A steering head's gears and angle encoder need a weather cover that a grower can take off alone. This is its front section, without the end panel.

Heights are from the head plate's top; y is rearward from the steering axis; mm.
- Side plates: outer faces 312 apart, top at 112, M6 threads at height 52, y -95 and 35.
- A 25 shaft turns on the axis and passes out through the top. The encoder on it reaches 187; a pointer hub above starts at 197.
- Front panel: 2 thick, joined at y -120.
- Rear cover: starts at y 55.5. Outside it is 316 wide and 192 high, with 45 degree bevels 68 high. Run flush with it.
- Branches, rain, spray. No paint to chip.
- 25 a year.

The cover is one piece of 2 mm stainless 304, laser cut and folded, with one small ring welded on. It needs no paint, and 25 a year would not repay a press tool or mould.

Four 45 degree bends make the roof, two bevels and two sides, and continue the rear cover's outline, once that is widened to match. They also stiffen the sheet against branches. The roof takes the space from 190 to 192 mm, 3 mm above the encoder and 5 mm below the pointer hub.

It runs from y -120 to 54.5, which leaves a 1 mm joint to the rear cover. The sides reach down to 37 mm, past the side plates' top edge, so water drips outside them.

Four 6.6 mm holes take the M6 screws; with those out and the pointer hub off the shaft, the nose lifts straight up. Inside it is 314 mm wide, 1 mm a side more than the side plates measure outside. At the rear cover's 316 mm outside it would have 312 mm inside, with no room for coating, folding or welding, and would bind. So it is 318 mm wide outside, with the same 68 mm bevels, and the screws spring its sides in to the plates. The rear cover would bind in the same way: its designer is asked to widen it by 1 mm a side, to 318 mm, so that the two run flush, and the front panel's designer to follow the same outline.

The shaft passes through a 29 mm hole with 2 mm all round, so it never rubs. But rain that runs along the flat roof would get in at a plain hole, on to the encoder, and through the open 1 mm joint on to the gears. A ring on the nose guards the hole. The joint lets rain in until the rear cover has a strip under it, for which its designer is asked:
- A ring round the hole, 29 mm inside, 33 mm outside and 3 mm high, cut from 3 mm sheet and welded all round. It ends 2 mm below the pointer hub, which is 44 mm wide and shelters it. Spray can still drift in, so the encoder must be sealed to IP65.
- A 30 mm wide strip of the covers' 2 mm sheet, welded inside the rear cover's front edge, since the nose comes off first, and reaching 15 mm forward under the nose, across roof and bevels and down to 1 mm above the side plates' top. It is folded 1 mm smaller all round than the widened covers' inside, so 312 mm wide outside, or the nose would bind on it; the weld runs along its whole rear edge. It passes behind the encoder's top. The roof is level, so rain would creep over the strip's front edge: closed-cell foam, 12 mm wide and 2 mm thick, is glued along there, and the nose squeezes it to 1 mm. The joint then drains down the plates' outside, and the nose still lifts off. A drop that creeps in over a plate's top runs down its inside, 40 mm clear of the gears.

The part in FreeCAD (millimetres):

```python
"""Hood nose. The steering axis is z, and z = 0 is the roof's outside, 192 above the head plate's top.
The heights in the constants count from the ground, 828 below that plate's top."""

import math
import FreeCAD as App
import Part
from FreeCAD import Vector

X = Vector(1, 0, 0)
Y = Vector(0, 1, 0)


def tan(degrees):
    return math.tan(math.radians(degrees))


CLEAR = {3: 3.4, 4: 4.5, 5: 5.5, 6: 6.6, 8: 9, 10: 11, 12: 13.5, 14: 15.5, 16: 17.5}  # ISO 273
NECK_HALF = 156
HOOD_T, HOOD_TOP, HOOD_FLAT, HOOD_HEM = 2, 1020, 91, 865
HOOD_PLAY = 1  # a side, over the side plates: room for coating, folding and welding
HOOD_HALF = NECK_HALF + HOOD_PLAY + HOOD_T
HOOD_FRONT = -120
HOOD_SEAM = 55
HOOD_SCREWS = ((-95, 880), (35, 880), (75, 880), (245, 856), (395, 755))
STEM_TIP_D = 25
HOOD_RING = (33, 3)  # diameter and height; welded round the shaft's hole, it holds back the roof's water

HOOD_DROP = HOOD_HALF - HOOD_FLAT


def round_corners(shape, corners, radius):
    """Rounds the edges along y whose midpoints are the given corners."""
    edges = [e for e in shape.Edges if any(e.CenterOfMass.distanceToPoint(c) < 0.01 for c in corners)]
    return shape.makeFillet(radius, edges)


def hood_shell(ends):
    """The hood's roof with a bevel and a wall on each side. ends: from and to along y."""
    hem = HOOD_HEM - HOOD_TOP
    shift = HOOD_T * tan(22.5)  # from an outer corner to the inner one, along the sheet
    half, flat = HOOD_HALF - HOOD_T, HOOD_FLAT - shift
    outer = [(-HOOD_HALF, -HOOD_DROP), (-HOOD_FLAT, 0), (HOOD_FLAT, 0), (HOOD_HALF, -HOOD_DROP)]
    inner = [(half, -HOOD_DROP - shift), (flat, -HOOD_T), (-flat, -HOOD_T), (-half, -HOOD_DROP - shift)]
    section = [(-HOOD_HALF, hem)] + outer + [(HOOD_HALF, hem), (half, hem)] + inner + [(-half, hem)]
    points = [Vector(x, ends[0], z) for x, z in section]
    shell = Part.Face(Part.makePolygon(points + points[:1])).extrude(Y * (ends[1] - ends[0]))
    middle = (ends[0] + ends[1]) / 2
    shell = round_corners(shell, [Vector(x, middle, z) for x, z in outer], 2 * HOOD_T)
    return round_corners(shell, [Vector(x, middle, z) for x, z in inner], HOOD_T)


def hood_screw_holes(places):
    return [Part.makeCylinder(CLEAR[6] / 2, 4 * HOOD_HALF, Vector(-2 * HOOD_HALF, y, z - HOOD_TOP), X)
            for y, z in places]


ends = (HOOD_FRONT, HOOD_SEAM - 0.5)
hood = hood_shell(ends)
hood = hood.cut(hood_screw_holes(HOOD_SCREWS[:2]))
hood = hood.fuse(Part.makeCylinder(HOOD_RING[0] / 2, HOOD_RING[1]))
hood = hood.cut(Part.makeCylinder((STEM_TIP_D + 4) / 2, HOOD_RING[1] + 2 * HOOD_T + 2, Vector(0, 0, -2 * HOOD_T)))

result = hood.removeSplitter()
Part.show(result)
```
